A cabinet needs its left front door. Measure back from the front plane, left from the middle, up from the ground.

The opening runs to 577 mm left and from 175 to 738 mm up; the other door ends 1.5 mm right of the middle. The door turns 100 degrees on two 6 mm shoulder screws, 10 mm back and 564 mm left, between washers at 178 and 735.5 mm. Closed, it presses a foam strip in the middle whose squeezed face is 20 mm back. A flush latch, body 26 × 116 mm under a 38 × 128 mm plate, sits 32 mm left and 470 mm up.

An end-stop arm is held on the door's lower edge by two M4 studs, 11.5 mm back at 386 and 442 mm left. Someone leaning on the open door can put 650 N sideways on each. An M4 earth stud goes there too, at 530 mm. Twenty a year.

I fold a tray from 1.5 mm DC01. The four edges turn back 20 mm, which stiffens the panel, reaches the foam and gives the pivots something to go through.

The door is 572.5 mm wide and 557 mm high. That leaves 3 mm to the opening at the side, top and bottom, and 3 mm to the other door. The flanges stop 3 mm short of the corners, so the blank folds without clashes and needs no corner welds.

The top and bottom flanges each have a 6.5 mm hole for the 6 mm shoulders, so no hinge shows from outside. The latch opening is 26.5 × 116.5 mm: 0.25 mm of play all round, well covered by the latch's plate.

Three 4 mm holes in the bottom flange take the studs. 650 N on a 4 mm stud in 1.5 mm sheet is 650 / 6 = 108 MPa, below the steel's yield of at least 140.

The model, in CadQuery:

```python
"""Left door."""

import cadquery as cq

SKIN = 1.5
DOOR_Y, DOOR_LOW, DOOR_HIGH, DOOR_T, DOOR_GAP = 574, 178, 735, 20, 3
PIVOT_X = 10
PIVOT_Y = 564
STAY_R = 150
STAY_STUD = 28
LATCH_Y = 32
LATCH_Z = 470
LATCH_W = 38
LATCH_H = 128
DOOR_EARTH = (11.5, 530)
BEND = 2 * SKIN  # outside radius
STAY_STUDS = [(DOOR_EARTH[0], PIVOT_Y - STAY_R + way * STAY_STUD) for way in (-1, 1)]


def bent(plane, low, high):
    """Section of bent sheet: the door's skin with a flange at low and at high."""
    return (
        plane.moveTo(DOOR_T, low)
        .lineTo(BEND, low)
        .tangentArcPoint((0, low + BEND), relative=False)
        .lineTo(0, high - BEND)
        .tangentArcPoint((BEND, high), relative=False)
        .lineTo(DOOR_T, high)
        .lineTo(DOOR_T, high - SKIN)
        .lineTo(BEND, high - SKIN)
        .tangentArcPoint((SKIN, high - BEND), relative=False)
        .lineTo(SKIN, low + BEND)
        .tangentArcPoint((BEND, low + SKIN), relative=False)
        .lineTo(DOOR_T, low + SKIN)
        .close()
    )


near, far = DOOR_GAP / 2, DOOR_Y

sides = bent(cq.Workplane("XY", origin=(0, 0, DOOR_LOW + BEND)), near, far).extrude(
    DOOR_HIGH - DOOR_LOW - 2 * BEND
)
ends = bent(cq.Workplane("XZ", origin=(0, near + BEND, 0)), DOOR_LOW, DOOR_HIGH).extrude(
    -(far - near - 2 * BEND)
)

latch = (
    cq.Workplane("YZ", origin=(0, LATCH_Y, LATCH_Z))
    .rect(LATCH_W - 11.5, LATCH_H - 11.5)
    .extrude(SKIN)
    .edges("|X")
    .fillet(2)
)
bottom = cq.Workplane("XY", origin=(0, 0, DOOR_LOW))
pivot = bottom.center(PIVOT_X, PIVOT_Y).circle(6.5 / 2).extrude(DOOR_HIGH - DOOR_LOW)
studs = (
    cq.Workplane("XY", origin=(0, 0, DOOR_LOW))
    .pushPoints([DOOR_EARTH, *STAY_STUDS])
    .circle(4 / 2)
    .extrude(SKIN)
)

result = sides.union(ends).cut(latch).cut(pivot).cut(studs)
```
